Under a cargo drone hangs a cage with two battery packs side by side, each 77 × 215 mm and 3.2 kg, and this is its floor, 1,000 a year. The datum lies on its top face, midway between the four screws that hang it, with y aft: M4 screws at (±134, ±66) hang it from the landing gear; the cage's hood lands at (±74; −92, 0, 98) and its front at (0, ±55; −102.5), all M3; the rear gate takes M4 at (±60, 130); and a strip between the packs has tabs 20 × 4 mm on the centreline at −55 and 65. Below it hang a parcel winch, with M4 screws at (±20; 30, 148, 230), and the winch's cover, with M3 at (−47, 75; 46, 226); the hook pulls with up to 150 N, and rain must run out.

Everything hangs on four points 268 mm apart, so this is a plate in bending. Packs and hook pull with 63 + 150 = 213 N, or 107 N a side. At 44 mm from the middle, where the openings take most, that makes 107 × 90 = 9.6 N m. Counting only the 66 mm of metal left there between the ears' screws, a 3 mm plate sees 97 MPa against a yield of 240.

A flat plate of 6061-T6 needs laser cutting and some drilled holes, but no bends. Four ears reach out to the hanging screws and widen toward the plate, and the tail runs on to 252 mm for the winch.

Three millimetres also takes the winch cover's M3 threads directly. The M4 screws of winch and gate get pressed-in nuts, since these are loaded or opened often. Seven windows save about 60 g and let water out.

The model, in CadQuery:

```python
"""Cage floor."""

import cadquery as cq

LEG_Y = 66
CAGE_FLOOR_T = 3
CAGE_W = 169
CAGE_BEVEL = 8
CAGE_FRONT = -113
FLOOR_BACK = 142
TAIL_END = 252
EAR_X, LEDGE_X = 134, 129
HOOD_SCREWS = [(sx * 74, y) for sx in (1, -1) for y in (-92, 0, 98)]
FRONT_SCREWS = [(x, CAGE_FRONT + 10.5) for x in (-55, 0, 55)]
RUNNER_SIZE = (200, 12, 4)
DIVIDER_TABS = (-55, 65)
DIVIDER_TAB_L = 20
GATE_SCREWS = [(-60, 130), (60, 130)]
DRUM_Y = 208
CHEEKS = (-28.5, 28.5)
DOCK_W = 18
BRACKET_Y = (-DOCK_W / 2, DRUM_Y + 29)
BRACKET_SCREWS = [(8.5, y) for y in (30, FLOOR_BACK + 6, BRACKET_Y[1] - 7)]  # from the cheek, y
CASE_X = (-42, 70)
CASE_SCREWS = [(x, y) for x in (CASE_X[0] - 5, CASE_X[1] + 5) for y in (46, TAIL_END - 26)]


def both_sides(half):
    return half + [(-x, y) for x, y in reversed(half)]


def bracket_holes():
    return [(cheek + s * x, y) for cheek, s in zip(CHEEKS, (1, -1)) for x, y in BRACKET_SCREWS]


FLOOR_NUTS, FLOOR_NUT_HOLE = bracket_holes() + GATE_SCREWS, 5.4


def floor_blank():
    side = CAGE_W / 2
    ear = lambda y: [(side + 22, y - 17), (LEDGE_X - 6, y - 8), (EAR_X + 7, y - 8), (EAR_X + 7, y + 8), (LEDGE_X - 6, y + 8), (side + 22, y + 17)]
    half = [(side - CAGE_BEVEL, CAGE_FRONT), (side, CAGE_FRONT + CAGE_BEVEL), (side, -LEG_Y - 24), *ear(-LEG_Y), (side + 8, 22 - LEG_Y), (side + 8, LEG_Y - 22), *ear(LEG_Y),
            (side, LEG_Y + 24), (side, TAIL_END - CAGE_BEVEL), (side - CAGE_BEVEL, TAIL_END)]
    blank = cq.Workplane("XY").polyline(both_sides(half)).close().extrude(-CAGE_FLOOR_T).edges("|Z").fillet(3)
    for x0, x1, y0, y1 in [(-62, -8, -92, -72), (8, 62, -92, -72), (-62, -8, -38, -14), (8, 62, -38, -14), (-66, -44, -6, 36), (-66, -44, 74, 96), (-74, -46, 148, 200)]:
        window = (
            cq.Workplane("XY", origin=((x0 + x1) / 2, (y0 + y1) / 2, 0))
            .rect(x1 - x0, y1 - y0)
            .extrude(-CAGE_FLOOR_T)
            .edges("|Z")
            .fillet(5)
        )
        blank = blank.cut(window)
    slot_w = RUNNER_SIZE[2] + 0.2
    tabs = (
        cq.Workplane("XY")
        .pushPoints([(0, y) for y in DIVIDER_TABS])
        .slot2D(DIVIDER_TAB_L + slot_w, slot_w, 90)
        .extrude(-CAGE_FLOOR_T)
    )
    return (
        blank.cut(tabs)
        .rarray(2 * EAR_X, 2 * LEG_Y, 2, 2)
        .hole(2 * 2.25)
        .pushPoints(HOOD_SCREWS + FRONT_SCREWS)
        .hole(2 * 1.7)
    )


result = (
    floor_blank()
    .pushPoints(FLOOR_NUTS)
    .hole(FLOOR_NUT_HOLE)
    .pushPoints(CASE_SCREWS)
    .hole(3)  # M3
)
```
